- The barrel of an electric cylinder: it guides the moving nut and carries the rod's front bush and seal. 180 a year, in dusty rooms and vans.
- Datum: its lower end, which meets a bearing housing 36 mm across.
- Housing: a 31.95 mm spigot with an M32 x 1 thread reaches 14.5 mm in; a 3 mm wide groove with a 30 mm floor is centred at 5.5.
- Guide rings, 30.8 mm outside, slide from 27.5 to 196.5 mm.
- A rubber-like end stop, 30 mm across, lies from 200.5 to 210.5 and bulges to about 32 when hit. Its twin sits on the housing, from 14.5 to 24.5, and has room to bulge inward.
- Front bush: M32 x 1 from 210.5 to 219, a thread relief to 221, a 33 mm collar beyond, and a neck with a 30 mm floor round 224.5.
- Rod seal: 33 x 4, flush with the upper end at 229.5.
- Worst load: 3 kN of pull from the front bush to the housing. Leg thrust doesn't pass through it.
- Grease must reach the screw without dismantling.

Only end-stop blows and side loads reach this barrel, so a thin aluminium wall does. It's 6061-T6, 36 mm outside to run on from the housing, with a 31 mm bore that leaves the guide rings 0.2 mm. The thinnest loaded section is the 32.4 mm relief: 193 mm², or 3,000 / 193 = 16 MPa.

Bush and guide rings must share one axis. From each end, the seat, the thread and half of the running bore are therefore turned in one chucking. The lower thread runs from 7 to 15 mm, behind a plain 32 mm seat that centres the housing. The upper thread ends at a 33 mm bore, 8.5 deep, which stops the bush's collar and takes the seal flush.

From 200.5 to 210 the bore is relieved to 32.4, so the end stop can bulge. Four M2 set screws at each end lock the threads. A 4 mm hole, 33.5 from the lower end, admits a grease needle once the nut has moved away. A rubber plug then keeps the dust out; it reaches 2 mm into the 2.5 mm wall, so the guide rings pass it freely.

The model, in build123d:

```python
"""Outer tube."""

import math
from build123d import *

STROKE = (-1, 149)  # the nut's travel from buffer to buffer, counted from where it parks
LEAD_IN, EDGE = 0.5, 0.3
SHOULDER_AT = 143
TUBE_AT = 171.5
TUBE_END = 401
TUBE_SCREWS_AT = 177
NOSE_SCREWS_AT = 396
LOWER_BUFFER_AT = 186
GREASE_AT = 205
TUBE_D = 36
TUBE_BORE = 31
TUBE_SET = 2
TUBE_SET_L = 3
TUBE_SETS = 4
TUBE_THREAD, TUBE_SEAT, COLLAR_T = 32, 32, 2  # shoulder and nose bush screw into the tube; the set screws only lock them
GREASE_D = 4  # through the wall; with the rod run out, a grease needle reaches the screw
RELIEF_W, RELIEF_OVER = 2, 0.4  # thread reliefs
CARRIER_FLANGE = 2
CARRIER_SOCKET = 4
BUFFER_T = 10
ROD_SEAL_D = 33
NUT_L = 26
NUT_BARE = 6
CARRIER_AT = LOWER_BUFFER_AT + BUFFER_T - STROKE[0]
NUT_SEAT = NUT_L - NUT_BARE
CARRIER_L = NUT_SEAT + CARRIER_FLANGE + CARRIER_SOCKET
TUBE_L = TUBE_END - TUBE_AT
UPPER_BUFFER_AT = CARRIER_AT + CARRIER_L + STROKE[1]
NOSE_AT = UPPER_BUFFER_AT + BUFFER_T
TUBE_HOLES = [360 / TUBE_SETS * k for k in range(TUBE_SETS)]


def polar(radius, angle, z=0.0):
    return Vector(radius * math.cos(math.radians(angle)), radius * math.sin(math.radians(angle)), z)


def radial(radius, angle, z):
    """A place on a round wall, with z pointing outward."""
    return Plane(polar(radius, angle, z), x_dir=(0, 0, 1), z_dir=polar(1, angle)).location


def set_screw_groove(z, width):
    """Floor diameter and ends of the groove that the tube's flush set screws bear in."""
    return (TUBE_D - 2 * TUBE_SET_L, z - width / 2, z + width / 2)


def plain(diameter, start, end, chamfer=EDGE):
    return [(diameter, start, chamfer), (diameter, end, chamfer)]


SHOULDER_GROOVE = set_screw_groove(TUBE_SCREWS_AT - SHOULDER_AT, 3)
NOSE_GROOVE = set_screw_groove(NOSE_SCREWS_AT - NOSE_AT, 3)  # open toward the seal
COLLAR_AT = NOSE_GROOVE[1] - COLLAR_T
TUBE_THREADS = [(SHOULDER_AT + SHOULDER_GROOVE[2] - TUBE_AT, LOWER_BUFFER_AT + 0.5 - TUBE_AT), (NOSE_AT - 0.5 - TUBE_AT, NOSE_AT + COLLAR_AT - TUBE_AT)]
TUBE_RELIEFS = [(TUBE_THREAD + RELIEF_OVER, TUBE_THREADS[0][1], TUBE_THREADS[0][1] + RELIEF_W), (TUBE_THREAD + RELIEF_OVER, UPPER_BUFFER_AT - TUBE_AT, TUBE_THREADS[1][0])]  # the upper buffer bulges into the second
TUBE_OUT = plain(TUBE_D, 0, TUBE_L)


def tube_inside(lower, upper):
    """Seats at both mouths; the running bore lies between these stations."""
    ledge = TUBE_THREADS[1][1]
    threaded = [(TUBE_BORE, upper), (TUBE_SEAT, upper), (TUBE_SEAT, ledge)] if upper < ledge else [(TUBE_BORE, ledge)]
    return [(TUBE_SEAT, 0, LEAD_IN), (TUBE_SEAT, lower), (TUBE_BORE, lower), *threaded, (ROD_SEAL_D, ledge), (ROD_SEAL_D, TUBE_L, LEAD_IN)]


def chamfered(corners):
    """The (radius, z) points of a closed profile, with its chamfers cut."""
    spots = [Vector(corner[0] / 2, corner[1]) for corner in corners]
    points = []
    for k, corner in enumerate(corners):
        size = corner[2] if len(corner) > 2 else 0
        ends = [spots[k] + (spots[(k + way) % len(spots)] - spots[k]).normalized() * size for way in (-1, 1)] if size else [spots[k]]
        points += [(end.X, end.Y) for end in ends]
    return points


def half_section(outside, inside=None):
    """The sketch that a turned piece is revolved from."""
    inside = inside or [(0, outside[0][1]), (0, outside[-1][1])]
    points = chamfered(outside + inside[::-1])
    with BuildSketch(Plane.XZ, mode=Mode.PRIVATE) as section:
        Polygon(*points, align=None)
    return section.sketch


def groove_section(groove, mouth):
    floor, start, end = groove
    return half_section(plain(max(floor, mouth), start, end, 0), plain(min(floor, mouth), start, end, 0))


def bore(section, places):
    """Cuts the hole of that half section at each place."""
    cutter = revolve(section, Axis.Z, mode=Mode.PRIVATE)
    with Locations(*places):
        add(cutter, mode=Mode.SUBTRACT)


def wall_holes(diameter, outside, depth, angles, z):
    bore(half_section(plain(diameter, -depth, 1, 0)), [radial(outside / 2, angle, z) for angle in angles])


with BuildPart() as tube:
    revolve(half_section(TUBE_OUT, tube_inside(TUBE_THREADS[0][1], TUBE_THREADS[1][0])), Axis.Z)
    for relief in TUBE_RELIEFS:
        revolve(groove_section(relief, TUBE_BORE - 1), Axis.Z, mode=Mode.SUBTRACT)
    for station in (TUBE_SCREWS_AT, NOSE_SCREWS_AT):
        wall_holes(TUBE_SET, TUBE_D, TUBE_SET_L, TUBE_HOLES, station - TUBE_AT)
    wall_holes(GREASE_D, TUBE_D, GREASE_D, [0], GREASE_AT - TUBE_AT)

result = tube.part
```
